- In a robot's gripper a screw pushes against a needle thrust bearing; this part sits between them and turns with the screw.
- The screw is M8. Its end steps down to a journal of 3.96 mm, and the step is the only face that pushes.
- The bearing is 4 × 14 mm. Its 1 mm washer faces this part, and its needles run between 5.5 and 13 mm across.
- Thrust 1,150 N in normal gripping, 1,600 N when the motor stalls.
- Keep it short, since its thickness adds to the gripper's length.
- Greased, but open to damp.
- 40 a year.

The screw's step bears on a narrow ring, from the thread's root at about 6.5 mm down to the 4 mm bore. The needles reach out to 13 mm. On its own the thin washer would dish and load only their inner ends.

A plain disc spreads the push. Taking 45° of spread, 3 mm of collar and 1 mm of washer widen 6.5 mm to 14.5 mm, just past the needles, so 3 mm is enough. The outside is 14 mm, like the washer, and the 4 mm bore centres on the journal.

Stalled, the step presses with 1,600 / 20.6 mm² = 78 MPa, which stainless 303 bears easily. The collar is turned and reamed, with its outer edges chamfered by 0.3 mm.

CAD program (build123d, mm):

```python
"""Thrust collar."""

from build123d import *

THRUST_COLLAR_T = 3
NEEDLE_BEARING = (4, 14, 4)
CUT = Mode.SUBTRACT
CENTRE = [(0, 0)]


def rounds(points, d):
    with BuildSketch() as sketch:
        with Locations(*points):
            Circle(d / 2)
    return sketch.sketch


def pad(sketch, z0, z1, on=Plane.XY, mode=Mode.ADD):
    extrude(on.offset(min(z0, z1)) * sketch, amount=abs(z1 - z0), dir=on.z_dir, mode=mode)


def turned(*profile):
    """A solid of revolution about z from the corners (diameter, z) of its section."""
    with BuildPart() as solid:
        with BuildSketch(Plane.XZ):
            Polygon(*[(d / 2, z) for d, z in profile], align=None)
        revolve(axis=Axis.Z)
    return solid.part


def bore(points, profile, on=Plane.XY):
    tool = turned((0, profile[0][1]), *profile, (0, profile[-1][1]))
    add([on.location * Pos(*p) * tool for p in points], mode=CUT)


def drill(points, d, z0, z1, on=Plane.XY):
    bore(points, [(d, z0), (d, z1)], on)


with BuildPart() as collar:
    pad(rounds(CENTRE, NEEDLE_BEARING[1]), 0, THRUST_COLLAR_T)
    chamfer(collar.edges().filter_by(GeomType.CIRCLE), 0.3)
    drill(CENTRE, NEEDLE_BEARING[0], 0, THRUST_COLLAR_T)

result = collar.part
```
